Behind a robot's dark visor, light from a small LED board must appear as two smiling eyes, without reaching the camera between them. Set the origin at the middle of the board's lower edge, on its front face: the board is 35.8 wide, 20.4 high and 0.8 thick, with a notch 11.6 wide from 4.5 mm up for the Ø8 lens, which is centred at 14 mm, reaches 8.2 mm forward and tilts 10° down to 25° up; 2 mm screws at (±12.5, 6) pass through into the mount behind, and Ø1.8 holes at (±12.5, 2.3) run through the board, with 1.8 mm slots behind them, open outward, in a 1.5 mm flange. Each eye's LEDs lie above 14 mm, under a diffusing film 9.5 × 5.1 × 0.5 mm, and the visor's inner face slopes from about 12 mm ahead at 11.5 mm height to 5 mm at 24.5. It works at about 55 °C, and we build 10,000 robots a year.

Stray light is the whole problem, so the mask is black ABS, injection moulded as a shallow tray that lies on the board. It follows the board's outline, is 3.2 mm deep and has walls of 1.2 mm.

Each eye is an arc-shaped slot, 1.3 mm wide on a 4.9 mm radius over 105°. A cross wall below the LEDs closes each eye's chamber, and the film sits inside it behind the slot.

The visor would still mirror the eyes into the lens. A wall on each side of the lens therefore reaches forward, up to 12 mm, and is trimmed to the visor's curve with a gap of 0.4 mm. These walls stand in the direction of the mould's pull and need no slide.

Two 1.6 mm pegs pass through the board into the flange and locate both pieces, so the two screws only have to clamp.

The part in CadQuery (millimetres):

```python
"""Eye mask. It lies face up, with the board's front face at z = 0. x is the brief's x; y is the robot's z, its height, which is 82 at the board's lower edge."""

import math
import cadquery as cq

DRAFT = 0.6  # degrees on bosses and ribs
HEAD_Z = 74
HEAD_TOP = 119
HEAD_R = 35.5
HEAD_RIM_Z = 76
HEAD_SKIN = ((HEAD_R, HEAD_RIM_Z), (34.4, 84.2), (32.7, 91.2), (28.9, 100.7), (22.9, 108.7), (14.4, 115), (0, HEAD_TOP)), (96, 180)
VISOR_T = 1.5
CLEAR = 2.3
BOSS = 4.5
EYE_X, EYE_Z, EYE_R, EYE_SPAN, EYE_W = 11.7, 95.2, 4.9, 105, 1.3
EYE_BOARD_Y, EYE_BOARD_T = -16.5, 0.8
FACE_OUTLINE = ((17.9, 82), (17.9, 98.8), (14.6, 102.4), (5.8, 102.4), (5.8, 86.5))  # (x, z) of one half, round the notch for the lens
EYE_CHAMBER_Z = 95.8
MASK_Y = EYE_BOARD_Y - EYE_BOARD_T
MASK_DEPTH = 3.2
MASK_WALL = 1.2
HOOD_Z, HOOD_T, HOOD_REACH, HOOD_GAP = (93.5, 106.5), 1.3, 12, 0.4  # a wall each side of the lens, up to the visor, keeps the eyes' light out of it
EYE_SCREW_X = 12.5
EYE_SCREW_Z = 88
EYE_PEG_D, EYE_PEG_Z, FLANGE_T = 1.6, 84.3, 1.5


def heading(angle):
    return math.cos(math.radians(angle)), math.sin(math.radians(angle))


EYE_SCREWS = [(-EYE_SCREW_X, EYE_SCREW_Z), (EYE_SCREW_X, EYE_SCREW_Z)]
EYE_PEGS = [(-EYE_SCREW_X, EYE_PEG_Z), (EYE_SCREW_X, EYE_PEG_Z)]


def turned(at, *corners):
    """A solid of revolution about an upright axis through (radius, height) corners."""
    return cq.Workplane("XZ").polyline(corners).close().revolve(360, (0, 0), (0, 1)).translate((*at, 0))


def taper(length):
    return abs(length) * math.tan(math.radians(DRAFT))


def boss(d, root, tip, at):
    """An upright boss with draft, d across at its tip."""
    r = d / 2
    return turned(at, (0, root), (r + taper(tip - root), root), (r, tip), (0, tip))


def pilot(d, mouth, floor, at):
    """A cored hole with a lead-in at its mouth."""
    lead = math.copysign(0.3, floor - mouth)
    return turned(at, (0, mouth), (d / 2 + 0.3, mouth), (d / 2, mouth + lead), (d / 2, floor), (0, floor))


def rib(length, width, root, tip, at):
    """An upright rib with draft, length by width at its tip."""
    grow = 2 * taper(tip - root)
    return (
        cq.Workplane("XY", origin=(*at, root))
        .rect(length + grow, width + grow)
        .workplane(offset=tip - root)
        .rect(length, width)
        .loft(ruled=True)
    )


def peg(d, root, tip, at):
    """A locating pin with draft and a lead-in, d across at its root."""
    r = d / 2 - taper(tip - root)
    return turned(at, (0, root), (d / 2, root), (r, tip - math.copysign(0.5, tip - root)), (r - 0.3, tip), (0, tip))


def head_body(inset):
    """The room inside the head, from under its rim to the crown, in the mask's frame."""
    points, slopes = HEAD_SKIN
    ends = [cq.Vector(*heading(a)) for a in slopes]
    skin = cq.Edge.makeSpline([cq.Vector(*p) for p in points], tangents=ends, scale=False)
    inner = [skin.positionAt(k / 10) + cq.Vector(0, 0, inset).cross(skin.tangentAt(k / 10)) for k in range(11)]
    bottom = HEAD_Z - 5
    return (
        cq.Workplane(cq.Plane(origin=(0, 0, MASK_Y), xDir=(0, 0, -1), normal=(1, 0, 0)))
        .spline(inner, tangents=ends, scale=False)
        .lineTo(0, bottom)
        .lineTo(inner[0].x + 0.1, bottom)
        .close()
        .revolve(360, (0, 0), (0, 1))
    )


def arc_slot(centre, radius, start, span, width, root, depth):
    """A round-ended slot along an arc, as a solid to cut with."""
    end = start + span

    def point(r, angle, along=0):
        (c, s) = heading(angle)
        return centre[0] + r * c - along * s, centre[1] + r * s + along * c

    inner, outer = radius - width / 2, radius + width / 2
    return (
        cq.Workplane("XY", origin=(0, 0, root))
        .moveTo(*point(outer, start))
        .threePointArc(point(outer, start + span / 2), point(outer, end))
        .threePointArc(point(radius, end, width / 2), point(inner, end))
        .threePointArc(point(inner, start + span / 2), point(inner, start))
        .threePointArc(point(radius, start, -width / 2), point(outer, start))
        .close()
        .extrude(depth)
    )


def face_outline():
    """Eye board and eye mask seen from the front."""
    corners = [*FACE_OUTLINE, *[(-x, z) for x, z in FACE_OUTLINE[::-1]]]
    face = cq.Wire.makePolygon([cq.Vector(x, z, 0) for x, z in corners], close=True)
    return face.fillet2D(1, face.Vertices())


back, (low, high) = MASK_DEPTH - MASK_WALL, HOOD_Z
hood_x, hood_t = FACE_OUTLINE[-1][0] + HOOD_T / 2, HOOD_T - 2 * taper(HOOD_REACH - back)
behind_visor = head_body(VISOR_T + HOOD_GAP)
outline = face_outline()

chambers = (
    cq.Workplane("XY")
    .newObject(outline.offset2D(-MASK_WALL, "intersection"))
    .toPending()
    .extrude(back)
    # keeps each eye's light in its chamber
    .cut(cq.Workplane("XY", origin=(0, EYE_CHAMBER_Z - MASK_WALL / 2, 0)).rect(2 * HEAD_R, MASK_WALL).extrude(back))
    # webs that carry the pegs
    .cut(cq.Workplane("XY").pushPoints(EYE_PEGS).rect(EYE_PEG_D + 0.4, BOSS).extrude(back))
)
mask = cq.Workplane("XY").newObject([outline]).toPending().extrude(back).cut(chambers)

front = cq.Workplane("XY").newObject([outline]).toPending().extrude(MASK_WALL).translate((0, 0, back))
for side in (-1, 1):
    front = front.cut(arc_slot((side * EYE_X, EYE_Z), EYE_R, 90 - EYE_SPAN / 2, EYE_SPAN, EYE_W, back, MASK_WALL))
mask = mask.union(front)

for side in (-1, 1):
    hood = rib(hood_t, high - low, back, HOOD_REACH, (side * hood_x, (low + high) / 2))
    mask = mask.union(hood.intersect(behind_visor))
for at in EYE_SCREWS:
    mask = mask.union(boss(BOSS, back, 0, at))
for at in EYE_SCREWS:
    mask = mask.cut(pilot(CLEAR, 0, MASK_DEPTH, at))
for at in EYE_PEGS:
    mask = mask.union(peg(EYE_PEG_D, 0, -EYE_BOARD_T - FLANGE_T - 0.5, at))

result = mask
```
